- Closes the front of a shaken potato basket round the share that feeds it, so that tubers of 35 mm and over cannot roll out forwards.
- It is welded to the front face of the basket's hoop. Datum: the hoop's pivot line. The hoop's outer sides are 280 mm from the middle, with 36 mm outside corners, and its dished floor is lowest about 81 mm below the datum.
- The share passes through the opening. It is a trough 462 mm wide outside, with 60 mm outside corners. Over the stroke and all slope settings its underside lies between 4 and 29 mm below the datum. The two must never touch.
- The top side rod of the basket lies 72 mm above the datum.
- It shakes at 9 Hz with the basket, so mass counts.
- 1,000 a year.

This is a filler plate that has to follow two outlines, which laser cutting does at no extra cost. I take 4 mm S235, stiff enough to weld flat and about 0.9 kg.

The outer edge follows the hoop's outside up to the top side rod, 72 mm above the pivots. The inner edge is the share's section enlarged by 12 mm: an opening 486 mm wide with 72 mm corners. A tuber of 35 mm cannot pass a 12 mm gap.

Below the share the movement needs more room. The opening's lower edge lies 33 mm below the pivots, which leaves about 4 mm at the closest and 29 mm at the widest, still too little for a tuber. The opening is free at the top, so the share and its load enter without a bar across them.

The model, in CadQuery:

```python
"""Apron."""

from math import radians, tan
import cadquery as cq

BUSH_LENGTH = 30
SLEEVE_LENGTH = 38
BOSS_LENGTH = 22
PROUD = (SLEEVE_LENGTH - BUSH_LENGTH) / 2
OUTER_Y = 306  # from the middle to the inner face of the legs that carry the hoop
CLAMP_Y = OUTER_Y - BOSS_LENGTH - PROUD  # from the middle to the hoop's outer side
SHARE_WIDTH = 450
SHARE_THICK = 6
SHARE_R = 60
SHARE_Y = SHARE_WIDTH / 2 + SHARE_THICK
STRAP_THICK = 8
STRAP_CORNER = 28
DISH = 9
DISH_R = 1000
DISH_Z = -94
APRON_THICK, APRON_Z, APRON_GAP = 4, -33, 12  # closes the front, clear of the share over the whole stroke
SIDE_TOP = 72

half = SHARE_Y + APRON_GAP
corner = DISH_Z + CLAMP_Y * tan(radians(DISH))

opening = (
    cq.Workplane("XY", origin=(0, APRON_Z + half, 0))
    .box(2 * half, 2 * half, APRON_THICK)
    .edges("|Z")
    .fillet(SHARE_R + APRON_GAP)
)

result = (
    cq.Workplane("XY", origin=(0, 0, -APRON_THICK / 2))
    .polyline([
        (-CLAMP_Y, SIDE_TOP),
        (-CLAMP_Y, corner),
        (0, DISH_Z),
        (CLAMP_Y, corner),
        (CLAMP_Y, SIDE_TOP),
    ])
    .close()
    .extrude(APRON_THICK)
    .edges("|Z")
    .filter(lambda e: abs(e.Center().y - corner) < 1)
    .fillet(STRAP_CORNER + STRAP_THICK)
    .edges("<Y")
    .fillet(DISH_R)
    .cut(opening)
)
```
